In a small oil damper this rod carries the piston and slides through a 3 mm O-ring and a 3.1 mm guide. Its lower end screws 9 mm deep into a nylon ball end with an M3 thread. From that end's tip, the piston, 3 mm thick with a 3.1 mm bore, must sit from 41.6 to 44.6 mm and be replaceable. Above it there is room up to 49 mm at full compression. The stroke is 19 mm, and damping forces reach about 30 N each way. Oil is inside, dust outside. Four dampers a car make 48 rods a year.

An O-ring seals only on a smooth, rust-free surface, so the rod starts as ground 3 mm stainless bar and its sliding length is left untouched. Only the ends are turned.

The piston is held between two E-clips, which lets it be changed without a thread or glue in the oil. Their grooves are 2.3 mm in diameter and 0.65 mm wide, and begin at 40.95 and 44.6 mm. The groove root is the thinnest section: 30 N on 4.15 mm² is 7 MPa.

The rod ends at 46.6 mm. That leaves 1.35 mm beyond the upper groove, chamfer included, to back its clip, and 2.4 mm to the room's limit. The other end has 9 mm of M3 thread, and both tips are chamfered 0.4 mm, as the threaded one has to pass the seal without cutting it.

CAD program (CadQuery, mm):

```python
"""Shock rod."""

import cadquery as cq

ROD_END_L = 20
ROD_THREAD_L = 9
SHOCK_OPEN = 93
SHOCK_ROD_D = 3
SHOCK_FLOOR = 41
PISTON_T = 3
PISTON_CLIP, CLIP_GROOVE = (2.3, 6.3, 0.6), 0.65  # DIN 6799: groove, outside and thickness
PISTON_Z = SHOCK_OPEN - SHOCK_FLOOR + PISTON_CLIP[2]  # above the lower eye
SHOCK_ROD_Z = ROD_END_L - ROD_THREAD_L
SHOCK_ROD_L = PISTON_Z + PISTON_T + 2 - SHOCK_ROD_Z

ROD_GROOVES = [PISTON_Z - SHOCK_ROD_Z + z for z in (-CLIP_GROOVE, PISTON_T)]


def make_shock_rod():
    shaft = (
        cq.Workplane("XY")
        .circle(SHOCK_ROD_D / 2)
        .extrude(SHOCK_ROD_L)
        .faces("<Z or >Z")
        .edges()
        .chamfer(0.4)
    )
    for z in ROD_GROOVES:
        groove = (
            cq.Workplane("XY", origin=(0, 0, z))
            .circle((SHOCK_ROD_D + 1) / 2)
            .circle(PISTON_CLIP[0] / 2)
            .extrude(CLIP_GROOVE)
        )
        shaft = shaft.cut(groove)
    return shaft


result = make_shock_rod()
```
